- Front half of an air boom on a drone. It leads sampled air from the rear half to a bent tube that carries the sample bag.
- Datum: the rear half's end face. That half is 10 mm across. Its mouth narrows from 8.2 to 7.6 mm in the first 1 mm, is smooth at 7.6 mm down to 3 mm, and is then threaded M7 x 0.75 down to 11.5 mm.
- A check valve, 6.3 mm across and lightly pressed in, starts 10.1 mm deep in that mouth; this part must keep it from working out.
- The bent tube is 4 mm outside and 3 mm inside. Its bend starts 78 mm ahead of the datum, with 10 mm of straight tube before it.
- Air at up to 0.1 bar, no leaks. Tube and bag weigh 14 g.
- 2 a year.

Leak-tightness decides the rear end, since the bending is slight. I turn the part from 6061 bar, 10 mm across to continue the boom, and 78 mm long without its spigot.

The threaded spigot is 10 mm long, so it stops 0.1 mm from the check valve and holds it in. Of that, 7 mm is thread.

Between thread and shoulder lies a groove 2 mm wide with a 6 mm root, for a 6 x 1 O-ring. In the 7.6 mm bore the ring has 0.8 mm of room, a squeeze of 20 %. A land of 7.5 mm, 1 mm long, keeps the ring from creeping towards the lead-in. The groove also gives the threading tool its run-out.

A 3 mm bore matches the tube's own. At the front it opens to 4.1 mm for 10 mm, which seats the tube against a shoulder and leaves 0.05 mm all round for glue.

CAD program (build123d, mm):

```python
"""Boom nose."""

from build123d import *

UP = (Align.CENTER, Align.CENTER, Align.MIN)
DOWN = (Align.CENTER, Align.CENTER, Align.MAX)
CUT = Mode.SUBTRACT
LEAD_IN = 0.4
RELIEF_W = 2
BOOM_D = 10
BOOM_THREAD = 7
BOOM_THREAD_L = 10
NOSE_ROOT = 6
BOOM_LEAD_L = 1
NOSE_LAND = 7.5
NOSE_SEAL_END = BOOM_LEAD_L + RELIEF_W
NOSE_L, NOSE_BORE, ELBOW_SEAT = 78, 3, 4.1
ELBOW_IN = 10

with BuildPart() as nose:
    Cylinder(BOOM_D / 2, NOSE_L, align=UP)
    chamfer(nose.edges().filter_by(GeomType.CIRCLE), LEAD_IN / 2)
    Cylinder(BOOM_THREAD / 2, BOOM_THREAD_L, align=DOWN)
    chamfer(nose.edges().group_by(Axis.Z)[0], (BOOM_THREAD - NOSE_ROOT) / 2)
    Cylinder(NOSE_LAND / 2, BOOM_LEAD_L, align=DOWN)
    with BuildSketch(Plane.XY.offset(-NOSE_SEAL_END)):
        Circle(BOOM_THREAD / 2)
        Circle(NOSE_ROOT / 2, mode=CUT)
    extrude(amount=RELIEF_W, mode=CUT)
    with Locations((0, 0, NOSE_L)):
        CounterBoreHole(NOSE_BORE / 2, ELBOW_SEAT / 2, ELBOW_IN)

result = nose.part
```
